Please close the front of the connector box on our welding robot. Dust must stay out, and the plate comes off when the wiring is serviced.

Measure heights from the underside of the robot's base. The box is 226 mm wide. Its floor begins at height 25, its side walls end at 148, and a lid 3 mm thick lies on top of them. The front edges of floor and walls form one plane. A frame stands 2 mm behind that plane, with an opening 184 × 82 mm and a foam gasket 3 mm thick. It has four M3 threads, 101 mm to each side of the middle, at heights 37.5 and 135.5.

There is no load but the gasket's push and a passing knee. We need 300 a year.

Three edges of the box are there to stop this plate: the floor and both walls. Drawn against them, it leaves the foam 2 mm of its 3 mm, so the seal doesn't depend on the fitter's hand.

The fourth edge is the lid's. I let the plate rise from height 25 to 151, level with the lid's top, so that it covers the lid's front edge and no open joint faces the operator.

It is a laser-cut and tumbled DC01 blank, 226 × 126 mm and 3.04 mm thick, stiff enough to press the foam between screws 202 mm apart. The corners have a radius of 3 mm, since people walk past them. Four 3.4 mm holes match the frame's threads.

The part in CadQuery (millimetres):

```python
"""Box front. The origin is on its inner face, midway between the screws, at height 86.5; y points up and z outward."""

import cadquery as cq

BOX_HALF = 113
BOX_LOW = 25
BOX_HIGH = 148
SHEET = 3.04
CLEAR = {3: 3.4, 4: 4.5, 5: 5.5, 6: 6.6, 8: 9, 10: 11, 12: 13}

BOX_SCREWS = (2 * BOX_HALF - 24, 98)

result = (
    cq.Workplane("XY")
    .center(0, SHEET / 2)
    .rect(2 * BOX_HALF, BOX_HIGH + SHEET - BOX_LOW)
    .extrude(SHEET)
    .edges("|Z")
    .fillet(3)
    .faces(">Z")
    .workplane(origin=(0, 0, 0))
    .rarray(*BOX_SCREWS, 2, 2)
    .hole(CLEAR[3])
)
```
